A battery vacuum lifter docks on a wide suction plate, and air passes between them inside an oval. This part closes the joint round that oval.
- It lies on the plate's deck in a groove with walls 3 mm high. At the deck the groove's outer wall is 287.3 x 173.3 mm and its inner wall 250.8 x 136.8 mm. The outer wall has sides of about R360, corners of R55 and ends of R100; the inner one runs parallel to it.
- The lifter's flat face is latched 10.7 mm above the deck.
- One person pushes the lifter down by hand, so it must yield easily.
- 0.2 bar of vacuum inside; rain, stone dust, 0 to 60 °C.
- 3,000 a year.

The gap is fixed at 10.7 mm, so the free height decides both sealing and effort. At 20 mm the seal is squeezed to about half, which leaves plenty of follow-up over grit and unevenness. That much squeeze needs a very soft material: closed-cell EPDM sponge, 10 kPa at most at a quarter's squeeze. Closed cells keep air and water out, and EPDM stands weather.

The section is a plain rectangle, 18 mm wide, which nearly fills the groove, so the walls back it against the vacuum. It is cut from sheet in one piece, because a butt joint would be the first place to leak. The price of the tall foam is a firm push at docking, estimated at 350 N when all of it is squeezed at once.

The model, in OpenSCAD:

```openscad
// Oval seal.

$fn = 360;

oval_length = 287;
oval_width = 173;
oval_side_r = 360;
oval_corner_r = 55;
oval_end_r = 100;
foam_width = 18;
foam_height = 20;

// Centres of the side, end and corner arcs, and the angles where the arcs meet
side = [oval_width / 2 - oval_side_r, 0];
end = [0, oval_length / 2 - oval_end_r];
a = oval_side_r - oval_corner_r;
b = oval_end_r - oval_corner_r;
c = norm(end - side);
first = atan2(end.y, -side.x) + acos((a * a + c * c - b * b) / (2 * a * c));
corner = side + a * [cos(first), sin(first)];
second = atan2(corner.y - end.y, corner.x);

// Centre, radius, start angle and sweep of the arcs in half of the oval
half = [
    [side, oval_side_r, -first, 2 * first],
    [corner, oval_corner_r, first, second - first],
    [end, oval_end_r, second, 180 - 2 * second],
    [[-corner.x, corner.y], oval_corner_r, 180 - second, second - first]
];

// Points of an arc, without its last, which is the first of the next arc
function arc_points(centre, r, start, span) =
    let (steps = ceil($fn * span / 360))
    [for (i = [0 : steps - 1])
        let (angle = start + span * i / steps)
        centre + r * [cos(angle), sin(angle)]];

// The oval, offset from the foam's outside
module oval(grow) {
    polygon([
        for (turn = [1, -1], arc = half)
            each turn * arc_points(arc[0], arc[1] + grow, arc[2], arc[3])
    ]);
}

linear_extrude(foam_height)
    difference() {
        oval(0);
        oval(-foam_width);
    }
```
